A hand lever opens and closes a pump head by half a turn of this shaft, which drives an eccentric disc and so lifts the pressure block it turns in. z runs forward from the front end of the block's bore.

- Block bore: 8.00 mm, z = -6.9 to 0. It sets the squeeze of the tube, so play must be small.
- Front bearing: 8.1 mm bore from z = 11, covered at z = 16.5.
- Between the two is a round recess, 10.8 mm across at its narrowest.
- Lever: a 6 mm round bar, pressed in, with its axis at z = 4.7.
- Eccentric: its seat, z = -15.2 to -10.2, is 8.0 mm round with flats 5.55 mm apart. The flats are square to the lever. A 3.2 mm hole passes its 2 mm end wall.
- The eccentric bears up to 120 N. The hand gives up to 30 N, 58.5 mm from the axis.
- 2,000 a year; wiped with 70% ethanol.

Play in the block's bore goes straight into the tube's squeeze, so the journal is turned to 7.95 mm, which leaves 0.05 mm. Stainless 303 holds that size, turns cleanly and stands ethanol.

The lever's 6 mm hole would leave under 1 mm of steel at each side of a 7.95 mm shaft. A hub of 10 mm leaves 2 mm. The hub is 10.8 mm long in a space of 11 mm, so it also locates the shaft endways.

At the rear, two flats 5.5 mm apart and 5 mm long drive the eccentric. They are milled square to the lever's hole, which sets the angle between disc and lever. An M3 thread 7.5 mm deep in the end takes the screw that keeps the disc on.

This end is the weakest in torsion. The hand's torque is 30 × 58.5 = 1755 N mm. Even a 5.5 mm round with a 3 mm bore would see only 16 × 1755 × 5.5 / (π × (5.5⁴ - 3⁴)) = 59 MPa.

The model, in build123d:

```python
"""Camshaft. z runs forward, but from 31 mm farther back than in the brief: the front end of the block's bore is at z = 31 (FIN)."""

from math import radians, tan
from build123d import *

DRAFT = 0.5
RUNNING = 0.05
FIN = 31
FACE_SEAM = 42
FACE = 48
CAM_Z = (13.8, 20.8)
CAM_BORE = 8
HUB = 10
CAM_FLATS = 5.5
JOURNAL = CAM_BORE - RUNNING
CAMSHAFT_Z, HUB_Z, CAM_THREAD = (CAM_Z[0] + 2, FACE - 1.5), (FIN + 0.1, FACE_SEAM - 0.1), (7.5, 10)
LEVER_D = 6
LEVER_Z = 35.7
UP = (Align.CENTER, Align.CENTER, Align.MIN)
CUT = Mode.SUBTRACT


def pins(spots, d, root, tip, mode=Mode.ADD, draft=DRAFT):
    """Round bosses or holes along z, d across at the root and narrower by the draft toward the tip."""
    high = abs(tip - root)
    with Locations(*[Location((x, y, root), (0 if tip > root else 180, 0, 0)) for x, y in spots]):
        if draft:
            Cone(d / 2, d / 2 - high * tan(radians(draft)), high, align=UP, mode=mode)
        else:
            Cylinder(d / 2, high, align=UP, mode=mode)


def holes(spots, d, start, end):
    pins(spots, d, start, end, CUT, 0)


CENTRE = [(0, 0)]

start, end = CAMSHAFT_Z
with BuildPart() as camshaft:
    pins(CENTRE, JOURNAL, start, end, draft=0)
    pins(CENTRE, HUB, *HUB_Z, draft=0)
    chamfer(camshaft.edges().filter_by(GeomType.CIRCLE).sort_by(Axis.Z)[-1], 0.4)
    with Locations(*[(s * (CAM_FLATS / 2 + 1), 0, start) for s in (-1, 1)]):
        Box(2, HUB, CAM_Z[1] - start, align=UP, mode=CUT)
    holes(CENTRE, 2.5, start, start + CAM_THREAD[1])
    holes(CENTRE, 3, start, start + CAM_THREAD[0])
    with Locations(Location((0, 0, LEVER_Z), (0, 90, 0))):
        Cylinder(LEVER_D / 2, 2 * HUB, mode=CUT)

result = camshaft.part
```
